The barrel of a small solvent tap, fused to laboratory glassware. Put the origin where the plug's axis (z) crosses the flow line (y).

The plug is soft and tapers 1 in 5 on diameter, with 10 mm at the origin and the wide end up. Its cone runs from z -11.5 to 14, and its cross bore is 3 mm. A washer, 13 mm outside and 6.2 mm inside, bears on the barrel's lower face at z -13, where a nut pulls the plug down. A handle sweeps round at z 21; stay below z 17.

Feed tube and spout are borosilicate, 7 mm outside and 4 mm inside, and get fused on at y 11 and -11. The glass chamber's wall is about 25 mm from the axis.

Hexane, acetone and ethanol run through, and the tap must seal without grease. Turning takes up to 0.3 N m. It is sterilised at 121 °C at times. Plan for 1,800 a year.

Both tubes get fused on, so the barrel has to be the same borosilicate 3.3. It is worked from 14 mm tube at the lamp, annealed with the rest of the glass, then ground inside.

The ground taper runs the full 26 mm, from z -13 to 13, and seals by itself. The plug's cone ends 1.5 mm above the lower face, so the nut can draw it further in as it wears.

The outside follows the taper with a wall of 2.2 mm, so the glass heats evenly when the side tubes are fused on. At the bottom a 14 mm foot carries the 13 mm washer. The foot's edge is rounded by 1 mm, so the flat seat runs from the 7.4 mm bore to 12 mm, a ring 2.3 mm wide, and the washer's outer 0.5 mm overhangs it. At the top a 19 mm collar stiffens the mouth, where the plug wedges outward.

Two short side stubs, 7 mm outside with a 4 mm bore, end 11 mm from the axis. Their bore is larger than the plug's, so small errors in height don't throttle the flow.

The model, in FreeCAD:

```python
"""Tap barrel."""

import FreeCAD as App
import Part
from FreeCAD import Vector
from math import sin, tan

TAP_R = 5
TAP_HALF = 13
TAP_TAPER = 0.1
TAP_STUB = 11
SPOUT_D = 7
SPOUT_WALL = 1.5


def outline(points):
    """The face inside a closed row of points (r, z) and rounded corners (r, z, radius), from a sharp point on."""
    corners = [Vector(p[0], 0, p[1]) for p in points]
    edges = []
    last = corners[0]
    for i in range(1, len(points)):
        at = corners[i]
        if len(points[i]) == 2:
            edges.append(Part.LineSegment(last, at).toShape())
            last = at
            continue
        radius = points[i][2]
        a = (corners[i - 1] - at).normalize()
        b = (corners[(i + 1) % len(corners)] - at).normalize()
        half = a.getAngle(b) / 2
        start = at + a * (radius / tan(half))
        end = at + b * (radius / tan(half))
        mid = at + (a + b).normalize() * (radius / sin(half) - radius)
        edges.append(Part.LineSegment(last, start).toShape())
        edges.append(Part.Arc(start, mid, end).toShape())
        last = end
    edges.append(Part.LineSegment(last, corners[0]).toShape())
    return Part.Face(Part.Wire(edges))


def turned(profile):
    """Revolves a profile of (r, z), closed along the axis."""
    return outline(profile).revolve(Vector(0, 0, 0), Vector(0, 0, 1), 360)


def plug_r(z):
    """The tap tapers 1 in 5."""
    return TAP_R + TAP_TAPER * z


def side_tube(r):
    return Part.makeCylinder(r, 2 * TAP_STUB, Vector(0, -TAP_STUB, 0), Vector(0, 1, 0))


def barrel_glass():
    """A round body with side tubes sealed to it."""
    h = TAP_HALF
    body = turned([
        (0, -h),
        (7, -h, 1),
        (7, 2.5 - h, 1),
        (plug_r(4 - h) + 2.2, 4 - h, 2),
        (plug_r(h - 5) + 2.2, h - 5, 2),
        (9.5, h - 3, 1),
        (9.5, h, 1),
        (0, h),
    ])
    room = Part.makeCone(plug_r(-h), plug_r(h), 2 * h, Vector(0, 0, -h))
    glass = body.fuse(side_tube(SPOUT_D / 2))
    return glass.cut(room).cut(side_tube(SPOUT_D / 2 - SPOUT_WALL)).removeSplitter()


result = barrel_glass()
Part.show(result)
```
